- Moves a tool saddle along a hand-turned steel screw, Tr16x3.
- It sits in an aluminium hanger 30 mm thick, with a reamed 25 mm bore. An M6 set screw can reach it from below.
- Feed force: 300 N either way. The higher shocks come when the nut runs against a 24 mm end washer at the inner end of travel or a 24 mm stop collar at the outer end.
- At that end the nut enters a notch 40 mm wide, whose floor lies 21 mm below the screw's axis.
- Lubrication: an occasional drop of oil.
- Yearly need: one.

A steel screw that is oiled only now and then wants a bronze partner, so the nut is turned from phosphor bronze bar and tapped Tr16x3 right through.

The body is 25.06 mm in diameter and 30 mm long, a press fit over the hanger's full thickness. At the outer end a flange of 34 mm diameter and 6 mm thickness meets the stop collar and passes the shock squarely into the hanger's face. Without it the press fit alone would take every knock. At the inner end the washer knocks the nut the other way, out of the hanger, and there the press fit holds, backed by the set screw. With 0.04 mm of interference left after tolerances it presses with about 30 MPa, and at a friction of 0.1 it grips with 0.1 x 30 x π x 25 x 30 = 7 kN, over twenty times the feed force. The flange clears the notch by 3 mm at each side and 4 mm below.

The thread is 36 mm long, or 12 turns. Its flanks offer π x 14.5 x 1.5 x 12 = 820 mm², so 300 N gives 0.4 MPa. Wear will be slow, and a worn nut can be pressed out and replaced without touching the hanger.

The part in build123d (millimetres):

```python
"""Feed nut, drawn upright: z runs along the screw's axis, from the nut's inner end at 0 to the flange at the outer end."""

from build123d import *

UP = (0, 0, 1)
RIGHT = (1, 0, 0)
REAR = (0, 1, 0)
CUT = Mode.SUBTRACT
TIGHT = 0.06  # interference of a pressed bush
LEAD_IN = 0.5
FEED_D = 16
NUT_LEN = 30
NUT_D = 25
NUT_FLANGE = (34, 6)


def facing(at, way):
    """A plane through a point, with its z along a way."""
    return Plane(at, x_dir=REAR if way[0] else RIGHT, z_dir=way)


def rod(d, at, way, length, mode=Mode.ADD):
    add(Solid.make_cylinder(d / 2, length, facing(at, way)), mode=mode)


def spun(profile, at=(0, 0, 0), way=UP, mode=Mode.ADD):
    """Revolves (radius, height) corners about a way."""
    plane = facing(at, way)
    section = Face(Wire.make_polygon([plane.from_local_coords((r, 0, z)) for r, z in profile]))
    revolve(section, Axis(at, way), mode=mode)


def drill(holes):
    for h in holes:
        rod(h.ream or (h.tap if h.tap and not h.blind else h.d), h.at, h.way, h.depth, CUT)
        if h.blind:
            spun([(0, h.depth), (h.d / 2, h.depth), (0, h.depth + 0.3 * h.d)], h.at, h.way, CUT)
        if h.blind and h.tap:
            rod(h.tap, h.at, h.way, h.tap_depth, CUT)


def shaft(*steps, start=0, edge=LEAD_IN):
    """The half section of a shaft from (diameter, end) steps, both ends chamfered."""
    corners, z = [], start
    for d, end in steps:
        corners += [(d / 2, z), (d / 2, end)]
        z = end
    (r0, _), (r1, _) = corners[0], corners[-1]
    return [(r0 - edge, start), (r0, start + edge), *corners[1:-1], (r1, z - edge), (r1 - edge, z)]


FEED_NUT = shaft((NUT_D + TIGHT, NUT_LEN), (NUT_FLANGE[0], NUT_LEN + NUT_FLANGE[1]))
outside = FEED_NUT
bore = FEED_D
holes = ()

with BuildPart() as piece:
    spun([(bore / 2, outside[0][1]), *outside, (bore / 2, outside[-1][1])])
    drill(holes)

result = piece.part
```
